The forearm of a robot hangs on the elbow's turning flange and carries the wrist. Datum: the elbow axis and the end face of that flange.

- Elbow flange: a 116 mm spigot, 13.4 mm of it available, with twelve radial M4 threads 7.55 mm from its end and a 4 mm pin at 53.5 mm radius.
- A band with its slide ring, 12 mm wide on a 127 mm seat, seals this joint.
- Wrist: an 80 mm socket whose axis is square to the elbow axis, 60 mm beyond the datum face. Its floor lies 587 mm from the elbow axis. Eight radial M3 screws, 7.4 mm from it, reach 4 mm inside; the floor has a 3.2 mm hole at 36.5 mm radius for a 3 mm pin in the forearm. The socket is 12.4 mm deep, and the slide ring round its mouth seals on a face of the forearm 13 mm from the floor.
- The upper arm, 115 mm thick, passes on the flange's side, its axis 97 mm from the datum face.
- 385 N·m at the elbow in an emergency stop.
- Wires pass inside.
- 300 a year.

The load path has to turn through 90° between flange and wrist while staying hollow for the wires. That is a job for a sand casting in A356 with one bent core; only socket and spigot are machined.

A quarter bend narrows from 130 mm at the elbow to a 90 mm tube, so no flat wall has to carry the moment round the corner. The tube's 4 mm wall sees 385 N·m / 22,250 mm³ = 17 MPa. Its surface passes the upper arm with 54 mm to spare.

At the elbow the forearm has the socket: a 116 mm bore with a 6 mm floor, open to 94 mm for the wires. The countersunk screw holes lie in the band's seat, so the band covers them. At the wrist a 79.9 mm spigot has a 7.5 mm wall for the M3 threads and the pin, which is pressed into its end. At both joints the threads stand 0.15 mm further out than the screw seats, which draws the parts together.

The model, in FreeCAD:

```python
"""Forearm. The origin lies on the elbow axis, in the middle of the band's seat; the datum face is at z = -8. z points to the elbow joint, x to the wrist."""

import FreeCAD as App
import Part
from FreeCAD import Vector
from math import cos, radians, sin

FOREARM = 640  # J3 to J4
FOREARM_OFFSET = 68  # elbow ring to the forearm's tube
BEND_LENGTH = 100
LINK_WALL = 4
SOCKET_DEPTH = 8  # middle of the seam ring to the socket's floor
SOCKET_FLOOR = 6
SEAM_GAP = 0.6  # under the slide ring
SEAM_SCREW_Z = -0.6  # the countersinks lie 1.5 diameters or more from the lip's end
SEAM_DRAW = 0.15  # the threads lie so much further out than the countersinks, so that the screws draw each spigot onto its floor
SEAM_SLIP = 0.1  # clearance of the spigots
DOWEL_GRIP = 0.02
LEAD_IN = 0.5
CLEARANCE = {2.5: 2.9, 3: 3.4, 4: 4.5, 5: 5.5, 6: 6.6, 8: 9}
SUNK_HEAD = 2.24  # ISO 10642, in diameters
DRILL_POINT = 0.3  # 118 degrees, in diameters


class JointSize:
    """A joint in its own frame: z runs from the middle of the output's seam ring to the cap, x to the side port."""

    def __init__(self, d, port_x, ring_w, ring_t, spigot_d, throat_d, seam_screws, screw):
        self.port_x = port_x
        self.spigot_d = spigot_d
        self.throat_d = throat_d
        self.seam_screws = seam_screws
        self.screw = screw
        self.d = d
        self.port_d = d - 2
        self.face = ring_w / 2
        self.lip = self.face - SEAM_GAP
        self.ring_d = d - 1
        self.ring_seat = self.ring_d - 2 * ring_t
        self.dowel_r = spigot_d / 2 - screw - 0.5


ELBOW = JointSize(d=132, port_x=77, ring_w=12, ring_t=2, spigot_d=116, throat_d=94, seam_screws=12, screw=4)
WRIST = JointSize(d=92, port_x=61, ring_w=10, ring_t=1.5, spigot_d=80, throat_d=66, seam_screws=8, screw=3)
FOREARM_SPAN = FOREARM - WRIST.port_x
FLIP = App.Rotation(Vector(1, 0, 0), 180)
FRONT = App.Rotation(Vector(0, 1, 0), 90)
BACK = App.Rotation(Vector(0, 1, 0), -90)


def turned(points):
    """A turned solid, through (diameter, z)."""
    corners = [Vector(d / 2, 0, z) for d, z in points]
    face = Part.Face(Part.makePolygon(corners + corners[:1]))
    return face.revolve(Vector(0, 0, 0), Vector(0, 0, 1), 360)


def drill(part, places, steps):
    """Cuts like holes; each place lies on the face with its z pointing out of the metal."""
    d, end = steps[-1]
    tool = turned([(0, steps[0][1]), *steps, (0, end - DRILL_POINT * d)])
    return part.cut([tool.transformed(place.toMatrix()) for place in places])


def bolt_circle(d, count, z, start, facing):
    return [App.Placement(Vector(0, 0, 0), App.Rotation(Vector(0, 0, 1), start + k * 360 / count))
            * App.Placement(Vector(d / 2, 0, z), facing) for k in range(count)]


def seam_places(j, d, draw=SEAM_DRAW):
    return bolt_circle(d, j.seam_screws, SEAM_SCREW_Z + draw, 180 / j.seam_screws, FRONT)


def cut_socket(part, j):
    """Machines the socket's bore, the ring's seat and the holes."""
    bore = turned([(0, j.lip), (j.spigot_d + 2 * LEAD_IN, j.lip), (j.spigot_d, j.lip - LEAD_IN),
                   (j.spigot_d, -SOCKET_DEPTH), (0, -SOCKET_DEPTH)])
    seat = turned([(j.ring_seat, -j.face), (j.d + 4, -j.face), (j.d + 4, j.face), (j.ring_seat, j.face)])
    part = part.cut(bore).cut(seat)

    # seam screw holes
    wall = (j.ring_seat - j.spigot_d) / 2
    d = CLEARANCE[j.screw]
    mouth = round(SUNK_HEAD * j.screw + 2 * SEAM_DRAW, 2)
    part = drill(part, seam_places(j, j.ring_seat, draw=0),
                 [(mouth + 0.2, 0.1), (d, (d - mouth) / 2), (d, -wall - 1)])

    # dowel hole
    d = j.screw + 0.2
    place = App.Placement(Vector(0, j.dowel_r, -SOCKET_DEPTH), App.Rotation())
    return drill(part, [place], [(d, 0.1), (d, -3.5)])


FOREARM_END = App.Placement(Vector(FOREARM_SPAN, 0, -FOREARM_OFFSET), BACK)


def link_bore(j):
    return j.spigot_d - 4 * j.screw - 3


def drill_link(part, j, at):
    # seam screw threads, which run through the wall
    wall = (j.spigot_d - link_bore(j)) / 2
    part = drill(part, [at * p for p in seam_places(j, j.spigot_d)],
                 [(j.screw, 0.1), (j.screw, -wall - 2)])

    # dowel seat, reamed
    d = j.screw - DOWEL_GRIP
    place = at * App.Placement(Vector(0, j.dowel_r, -SOCKET_DEPTH), FLIP)
    return drill(part, [place], [(d, 0.1), (d, -5)])


BEND_START = -ELBOW.face - 2


def make_bend(wall):
    """Circles that fan through a quarter turn, and narrow from the elbow's port to the forearm's tube."""
    sections = []
    for k in range(5):
        a = radians(90 * k / 4)
        inner, outer = [Vector(BEND_LENGTH - (BEND_LENGTH - side * ELBOW.port_d / 2) * cos(a), 0,
                               BEND_START - (FOREARM_OFFSET + BEND_START - side * WRIST.port_d / 2) * sin(a))
                        for side in (1, -1)]
        across = inner - outer
        section = Part.Wire(Part.makeCircle(across.Length / 2 - wall))
        turn = App.Rotation(across, Vector(0, -1, 0), Vector(across.z, 0, -across.x), "ZXY")
        section.Placement = App.Placement((inner + outer) * 0.5, turn)
        sections.append(section)
    return Part.makeLoft(sections, True, False, False, 8)


def forearm_skin():
    port = Part.makeCylinder(ELBOW.port_d / 2, ELBOW.lip - BEND_START, Vector(0, 0, BEND_START))
    d = WRIST.spigot_d - SEAM_SLIP
    tube_end = FOREARM_SPAN - BEND_LENGTH
    tube = turned([(0, -SOCKET_DEPTH), (d - 2 * LEAD_IN, -SOCKET_DEPTH), (d, LEAD_IN - SOCKET_DEPTH), (d, WRIST.face),
                   (WRIST.port_d, WRIST.face), (WRIST.port_d, tube_end), (0, tube_end)])
    tube = tube.transformed(FOREARM_END.toMatrix())
    return make_bend(0).fuse([port, tube]).removeSplitter()


def forearm_room():
    ceiling, neck = -SOCKET_DEPTH - SOCKET_FLOOR, WRIST.face + 12
    above = Part.makeBox(2 * BEND_LENGTH, 2 * BEND_LENGTH, -ceiling, Vector(-BEND_LENGTH, -BEND_LENGTH, ceiling))
    bend = make_bend(LINK_WALL).cut(above)
    throat = Part.makeCylinder(ELBOW.throat_d / 2, -ceiling, Vector(0, 0, ceiling))
    bore, tube_bore = link_bore(WRIST), WRIST.port_d - 2 * LINK_WALL
    tube_end = FOREARM_SPAN - BEND_LENGTH
    tube = turned([(0, -SOCKET_DEPTH), (bore, -SOCKET_DEPTH), (bore, WRIST.face + 3),
                   (tube_bore, neck), (tube_bore, tube_end), (0, tube_end)])
    tube = tube.transformed(FOREARM_END.toMatrix())
    return bend.fuse([throat, tube]).removeSplitter()


def make_forearm():
    arm = forearm_skin().cut(forearm_room())
    arm = cut_socket(arm, ELBOW)
    arm = drill_link(arm, WRIST, FOREARM_END)
    return arm.removeSplitter()


result = make_forearm()
Part.show(result)
```
